- Where it works: a slip clutch that guards a prosthetic hand's gears. The part passes the spring force to a friction ring and must always turn with the hub, so that slip never reaches the springs or their nut.
- On one side: a bronze ring, 19 to 25.4 mm across.
- On the other side: disc springs of 25 mm diameter, which bear with their outer edge and 2,040 N.
- Hub: a hexagon, 12.2 mm across flats, that reaches 0.9 mm past the bronze ring's face. The part must slide on it as the ring wears.
- Torque: the clutch slips at 4.5 Nm, half of it on this face.
- Room: 31 mm diameter. But the gear wheel under the bronze ring has a lip round the ring, 25.6 mm in inside diameter, that ends 0.1 mm short of the ring's face. The part must sink into it as the ring wears.
- Greased; 2,000 a year.

This is a flat disc with a hexagonal hole. A laser cuts it from 42CrMo4 sheet and a broach finishes the hole.

The outside is 25.4 mm, the same as the bronze ring, so the ring is backed over its whole face. It also passes inside the gear wheel's lip, with 0.1 mm to spare all round. The springs press at 25 mm, directly over that ring. The force goes straight through the plate without bending it across a gap, so 1 mm is thick enough.

The hole is 12.25 mm across flats, 0.05 mm wider than the hub. The plate can follow wear along the hexagon but hardly turns on it. The hexagon bears on 0.9 mm of the thickness. Each of its six edges pushes square to a flat, about 3.4 mm from the flat's middle, and that is its lever. With 2.25 Nm shared by the six, each takes some 110 N.

The steel stays bare, because grease protects it.

The part in OpenSCAD (millimetres):

```openscad
// Pressure plate.

$fn = 96;

CLUTCH_PLATE = [25.4, 19, 0.5];
PRESSURE_THICK = 1;
CLUTCH_HEX = 12.2;
HEX_PLAY = 0.05;

eps = 0.01;

module hexagon(flats) {
    circle(d = flats / cos(30), $fn = 6);
}

difference() {
    cylinder(d = CLUTCH_PLATE[0], h = PRESSURE_THICK);
    translate([0, 0, -eps])
        linear_extrude(PRESSURE_THICK + 2 * eps)
            hexagon(CLUTCH_HEX + HEX_PLAY);
}
```
